Driven tyres slip on wet glass, so the cleaning robot needs an undriven wheel that tells it how far it has really moved. A spring presses this wheel with 5 N on the side of the aluminium module frames, between about 16 and 26 mm below the glass.

It turns on a fixed 9.9 mm pin, with 9.5 mm between the pin's shoulder and its washer. An inductive sensor with 3 mm range sits on the shoulder's side, looking at a circle 22 mm from the axis; its face is 4.5 mm from the shoulder. It sees only metal, steel best, and M5 hexagon screws with 3.5 mm heads are to hand as targets.

We want a pulse at least every 30 mm. Gaps between modules reach 20 mm. Rain, grit and sun; 300 a year.

The pulse spacing and the target circle set the size. At 60 mm diameter with eight targets, a pulse comes every 60 x 3.14 / 8 = 23.6 mm. Over a 20 mm gap the wheel dips only 1.7 mm.

I turn it from acetal, which runs on the pin without a bush or grease, doesn't scratch the frame and is invisible to the sensor. It is 9 mm thick, so it floats 0.5 mm between shoulder and washer. The 3.5 mm heads then pass the sensor at 1 to 1.5 mm, inside its range.

Eight M5 threads lie on the 44 mm circle. Neighbouring heads are 16.8 mm apart at their centres, so at least 7 mm of plain acetal separates them and the pulses stay distinct. Outside each thread 5.5 mm of rim is left. The tread's edges have 1 mm chamfers, so that they don't catch on frame joints.

The model, in build123d:

```python
"""Count wheel."""

import math
from build123d import *

LEAD = 0.5  # half the chamfer on the tread's edges
COUNT_WHEEL_D, COUNT_WHEEL_W = 60, 9
TARGETS = 8
TARGET_R = 22
BUSH_BORE = 10
LOW = (Align.CENTER, Align.CENTER, Align.MIN)


def polar(centre, radius, angle):
    return (centre[0] + radius * math.cos(angle), centre[1] + radius * math.sin(angle))


TARGET_PLACES = [polar((0, 0), TARGET_R, k * math.tau / TARGETS) for k in range(TARGETS)]


def turned_count_wheel():
    with BuildPart() as wheel:
        Cylinder(COUNT_WHEEL_D / 2, COUNT_WHEEL_W, align=LOW)
        chamfer(wheel.edges().filter_by(GeomType.CIRCLE), 2 * LEAD)
        Hole(BUSH_BORE / 2)
    return wheel.part


with BuildPart() as wheel:
    add(turned_count_wheel())
    with Locations(*TARGET_PLACES):
        Hole(5 / 2)

result = wheel.part
```
